This part joins a robot's bend axis (y) to its tool axis (x). Datum: where they cross.

- Bend reducer: output face at y = 24, rim 62 mm; four M5 threads (from 45°) and two 6 mm pin holes (from 112.5°) on a 48 mm circle, angles from +x toward +z. Its 72 mm case ends at y = 28. It is already in the fork when this part is fastened, from the −y side. On its axis a turning M4 screw head on a 12 mm washer stands out to y = 19.
- Trunnion: face at y = −34, 30 mm spigot 5 mm long with a 1.5 mm O-ring, four M4 screws on 54 mm.
- Tool reducer: face at x = 64, recess 66 × 2.5 mm, eight M4 screws on 82 mm.
- Bearing cartridge: flange 58 mm at x = 46, 40 mm pilot back to x = 33, four M4 screws on 50 mm.
- Two 24.3 mm mitre gears meet at the datum, in grease.
- Fork faces: y = ±36 on 102 mm bosses round the bend axis, y = ±49 beyond them. The +y boss has a zero notch 6 mm wide at its top (+z).
- Bend torque: 74 N m peak.
- Greased on site; splashed. 300 a year, without dies.

Two crossing rows of bores need a compact block, light because it hangs at the arm's end. It is sand cast solid in A356 with 3 mm of stock on its sides and front: a 104 mm barrel across and a 94 mm nose forward. The sides are milled to y = ±34, 2 mm clear of the fork.

Two 26 mm bores meet at the datum and clear the gears by 0.85 mm. The one on the bend axis stops at y = 14, so a 4 mm wall parts it from the pocket for the bend reducer's end screw, whose floor is at y = 18.

Four long M5 screws reach that reducer from the −y side, before the trunnion covers them. At 8 kN each they hold 4 × 8,000 × 0.15 × 0.024 = 115 N m, above the 74 N m peak. Washers keep the pressure on the aluminium near 146 MPa. Two pins back them up. These screw holes pass the gear bore with only 1.2 mm between, so both must be placed accurately.

Four M8 × 1 ports serve the two grease rooms, one above and one below each.

The spigot for the tool reducer is 2.3 mm high and ends at x = 66.3, 0.2 mm short of the recess's floor. At 2.5 mm, as much as the recess is deep, it could touch that floor and hold the reducer off its face at x = 64.

CAD program (FreeCAD, mm):

```python
"""Wrist body. J5 is the bend axis, J6 the tool axis."""

import math

import FreeCAD as App
import Part
from FreeCAD import Vector

STOCK = 3  # on cast faces that are machined
LEAD_IN = 0.6
FIT = 0.04  # comes off every pilot and spigot
PITCH = {3: 0.5, 4: 0.7, 5: 0.8, 6: 1, 8: 1.25, 10: 1.5, 12: 1.75}
CLEARANCE = {3: 3.4, 4: 4.5, 5: 5.5, 6: 6.6, 8: 9, 10: 11}
TAP_DRILL = {3: 2.5, 4: 3.3, 5: 4.2, 6: 5, 8: 6.8, 10: 8.5, 12: 10.2}
WASHER = {4: (4.3, 12, 1), 5: (5.3, 10, 1), 6: (6.4, 18, 1.6), 8: (8.4, 16, 1.6), 10: (10.5, 20, 2)}  # ISO 7089, and ISO 7093 for M4 and M6: bore, outside, thickness
DOWEL_D = 6
DOWEL = 16
MARK = 6  # width of the zero marks, and of the gauge that is laid in both marks of an axis to master it
PILOT_STEP = (1.15, 2.1)
WAYS = {"+X": ((1, 0, 0), (0, 1, 0)), "-X": ((-1, 0, 0), (0, 1, 0)), "+Y": ((0, 1, 0), (1, 0, 0)),
        "-Y": ((0, -1, 0), (1, 0, 0)), "+Z": ((0, 0, 1), (1, 0, 0)), "-Z": ((0, 0, -1), (1, 0, 0))}


def facing(way, x=0, y=0, z=0):
    """The plane through a point that looks one way."""
    z_dir, x_dir = (Vector(*v) for v in WAYS[way])
    return App.Placement(Vector(x, y, z), App.Rotation(x_dir, z_dir.cross(x_dir), z_dir, "ZXY"))


def offset(on, distance):
    """The plane moved along its normal."""
    return on * App.Placement(Vector(0, 0, distance), App.Rotation())


def spun(on, angle):
    """The plane turned about its normal."""
    return on * App.Placement(Vector(0, 0, 0), App.Rotation(Vector(0, 0, 1), angle))


def polar(radius, angle):
    return radius * math.cos(math.radians(angle)), radius * math.sin(math.radians(angle))


def ring(circle, count, start=0):
    return tuple(polar(circle / 2, start + 360 * k / count) for k in range(count))


def turned(profile, on=App.Placement()):
    """A solid of revolution about the plane's normal, from (diameter, height)."""
    points = [Vector(d / 2, 0, z) for d, z in profile]
    outline = Part.Face(Part.makePolygon(points + points[:1]))
    solid = outline.revolve(Vector(0, 0, 0), Vector(0, 0, 1), 360)
    return solid.transformed(on.toMatrix())


def at_spots(shape, on, spots):
    """Copies of a shape at points of a plane."""
    return [shape.transformed((on * App.Placement(Vector(u, v, 0), App.Rotation())).toMatrix()) for u, v in spots]


def bore(on, d, rise, lead=LEAD_IN):
    """A round seat from its floor up to a mouth with a lead-in."""
    mouth = [(d, rise - lead), (d + 2 * lead, rise)] if lead else [(d, rise)]
    return turned([(0, 0), (d, 0), *mouth, (0, rise)], on)


def holes(on, spots, d, depth):
    """Plain holes down from a plane; flat at the bottom where they are counterbores or spot faces."""
    hole = turned([(0, 0), (d, 0), (d, -depth), (0, -depth)])
    return at_spots(hole, on, spots)


def taps(on, spots, m, depth, drilled, fine=0):
    """Tapped holes down from a plane, drilled deeper than the thread and ending in the drill's point."""
    drill = m - fine if fine else TAP_DRILL[m]
    point = drill / 2 / math.tan(math.radians(70))
    over = 1  # clears the mouth on round surfaces
    hole = turned([(0, over), (m, over), (m, -depth), (drill, -depth), (drill, -drilled), (0, -drilled - point)])
    return at_spots(hole, on, spots)


class Screws:
    """A set of cap screws whose heads bear on a plane and that clamp a grip."""

    def __init__(self, on, spots, m, length, grip):
        self.on, self.spots, self.m, self.length, self.grip = on, spots, m, length, grip

    def holes(self):
        return holes(self.on, self.spots, CLEARANCE[self.m], self.grip)

    def taps(self):
        depth = self.length - self.grip + 2 * PITCH[self.m]
        return taps(offset(self.on, -self.grip), self.spots, self.m, depth, depth + 2 * PITCH[self.m])


def dowels(on, spots):
    """Blind reamed holes down from a plane, each gripping half of a dowel."""
    d = DOWEL_D - 0.03
    depth = DOWEL / 2
    under = 1.2  # how much deeper the drill goes
    drill, floor = round(d - 0.3, 1), -depth - under
    hole = turned([(0, 0), (d, 0), (d, -depth), (drill, -depth), (drill, floor), (0, floor - 1)])
    return at_spots(hole, on, spots)


def zero_mark(on, angle, inner, outer, depth=5):
    """A notch in the rim of a joint's face, from one radius out to another; at the axis's zero it lines up with the one across the joint."""
    notch = Part.makeBox(outer - inner, MARK, depth, Vector(inner, -MARK / 2, 0))
    notch = notch.makeFillet(MARK / 2 - 0.2, [e for e in notch.Edges if e.BoundBox.ZLength > depth / 2])
    return notch.transformed(spun(offset(on, -depth), angle).toMatrix())


def sealed_pilot(mouth, d, depth):
    """The bore for a pilot, and the step at its mouth for the pilot's O-ring."""
    deep, wide = PILOT_STEP
    return bore(offset(mouth, -depth), d, depth - deep, 0.3), bore(offset(mouth, -deep), d + 2 * wide, deep, 0)


def channel(on, spot, m, fine, length):
    """A drilled way for grease, with a fine thread at its mouth."""
    return taps(spun(on, 30), (spot,), m, m + 2 * fine, length, fine)  # spun to keep the seam off the body's edges


WAVE_BODY = 72
WAVE_OUTPUT = 62
WAVE_LENGTH = 29
WAVE_RECESS = 66
WAVE_SPIGOT = 2.5 - 0.2  # the recess's depth, less a gap at its floor, so that the reducer seats on its face
WAVE_SHAFT_END = 16
WAVE_RING = ring(82, 8, 22.5)
WAVE_OUTER = ring(48, 4, 45)
WAVE_PINS = ring(48, 2, 112.5)

WRIST_PORT = (8, 1)
GEARBOX_Y = 46
SHAFT_END = 80
CARTRIDGE_PILOT, CARTRIDGE_FLANGE, CARTRIDGE_Z, CARTRIDGE_RING = 40, 58, (33, GEARBOX_Y, 51), ring(50, 4, 45)
J5_WAVE_Y = 53
WRIST_D, WRIST_SIDE, NOSE_D, NOSE_X = 104, 34, 94, 112
J6_WAVE_X = SHAFT_END - WAVE_SHAFT_END
J5_OUTPUT_Y = J5_WAVE_Y - WAVE_LENGTH
TRUNNION_PILOT, TRUNNION_Z = 30, (29, WRIST_SIDE, 56)
J5_SCREWS_SUNK = 11
J5_OUTPUT_SCREWS = Screws(facing("-Y", y=J5_SCREWS_SUNK - WRIST_SIDE), WAVE_OUTER, 5, 55, WRIST_SIDE - J5_SCREWS_SUNK + J5_OUTPUT_Y)  # on washers, and tightened to 8 kN
J5_DOWELS = dowels(facing("+Y", y=J5_OUTPUT_Y), tuple((u, -v) for u, v in WAVE_PINS))  # for two diamond pins, whose lands bear J5's peak torque, at 140 MPa, without the screws' friction
TRUNNION_SCREWS = Screws(facing("-Y", y=-TRUNNION_Z[2]), ring(54, 4), 4, 30, TRUNNION_Z[2] - WRIST_SIDE)
J6_INPUT_SCREWS = Screws(facing("+X", CARTRIDGE_Z[2]), CARTRIDGE_RING, 4, 12, CARTRIDGE_Z[2] - CARTRIDGE_Z[1])
NOSE_SCREWS = Screws(facing("+X", NOSE_X - 6), WAVE_RING, 4, 50, NOSE_X - 6 - J6_WAVE_X)
WRIST_SIDES = tuple(bore(facing(way, y=y), WRIST_D + 2, NOSE_D / 2 + 1 - WRIST_SIDE, 0) for way, y in (("+Y", WRIST_SIDE), ("-Y", -WRIST_SIDE)))
WRIST_REDUCER_ROOM = bore(facing("+Y", y=J5_OUTPUT_Y + 3), WAVE_BODY + 4, WRIST_SIDE - J5_OUTPUT_Y - 3)
WRIST_REDUCER_PILOT = bore(facing("+Y", y=J5_OUTPUT_Y), WAVE_OUTPUT, 3)
WRIST_SCREW_ROOM = bore(facing("+Y", y=J5_OUTPUT_Y - 6), 18, 6, 0)
WRIST_TRUNNION_PILOT, WRIST_TRUNNION_STEP = sealed_pilot(facing("-Y", y=-WRIST_SIDE), TRUNNION_PILOT, WRIST_SIDE + 1 - TRUNNION_Z[0])
WRIST_BEND_BORE = bore(facing("-Y", y=14), 26, 13 + TRUNNION_Z[0], 0)
WRIST_SPIGOT_FACE = bore(facing("+X", J6_WAVE_X + WAVE_SPIGOT), NOSE_D + 4, 2 * STOCK, 0)
WRIST_CARTRIDGE_ROOM = bore(facing("+X", CARTRIDGE_Z[1]), CARTRIDGE_FLANGE + 2, J6_WAVE_X + WAVE_SPIGOT - CARTRIDGE_Z[1])
WRIST_CARTRIDGE_PILOT = bore(facing("+X", CARTRIDGE_Z[0] - 2), CARTRIDGE_PILOT, CARTRIDGE_Z[1] - CARTRIDGE_Z[0] + 2)
WRIST_INPUT_BORE = bore(facing("+X"), 26, CARTRIDGE_Z[0] - 2, 0)
WRIST_SCREW_SEATS = holes(facing("-Y", y=-WRIST_SIDE), WAVE_OUTER, WASHER[5][1] + 1, J5_SCREWS_SUNK)
WRIST_PORTS = [port for x, d, length in ((0, WRIST_D, 42), (55, NOSE_D, 19)) for way, side in (("+Z", 1), ("-Z", -1))
               for port in channel(facing(way, x, 0, side * d / 2), (0, 0), *WRIST_PORT, length)]  # into the mitre gears' room and the J6 reducer's
WRIST_MARK = zero_mark(facing("+Y", y=WRIST_SIDE), -90, 46, 57)


def wrist_blank():
    side, front = WRIST_SIDE + STOCK, J6_WAVE_X + WAVE_SPIGOT + STOCK
    body = turned([(0, -side), (WRIST_D - 3, -side), (WRIST_D, 0), (WRIST_D - 3, side), (0, side)], facing("+Y"))
    nose = turned([(0, 8), (NOSE_D - 24, 8), (NOSE_D, 34), (NOSE_D, front), (0, front)], facing("+X"))
    return body.fuse(nose).removeSplitter()


wrist = wrist_blank()
wrist = wrist.cut(WRIST_PORTS).removeSplitter()  # before the two bores that meet under them
wrist = wrist.cut([WRIST_SIDES[0], WRIST_REDUCER_ROOM, WRIST_REDUCER_PILOT, WRIST_SCREW_ROOM, *J5_DOWELS, WRIST_MARK]).removeSplitter()
wrist = wrist.cut([WRIST_SIDES[1], WRIST_TRUNNION_PILOT, WRIST_TRUNNION_STEP, WRIST_BEND_BORE,
                   *J5_OUTPUT_SCREWS.holes(), *WRIST_SCREW_SEATS, *TRUNNION_SCREWS.taps()]).removeSplitter()

# seat of the J6 reducer, round its spigot
seat = bore(facing("+X", J6_WAVE_X), NOSE_D + 4, WAVE_SPIGOT, 0)
spigot = bore(facing("+X", J6_WAVE_X), WAVE_RECESS - FIT, WAVE_SPIGOT, 0)
wrist = wrist.cut(seat.cut(spigot)).removeSplitter()

wrist = wrist.cut([WRIST_SPIGOT_FACE, WRIST_CARTRIDGE_ROOM, WRIST_CARTRIDGE_PILOT, WRIST_INPUT_BORE,
                   *J6_INPUT_SCREWS.taps(), *NOSE_SCREWS.taps()]).removeSplitter()

result = wrist
Part.show(result)
```
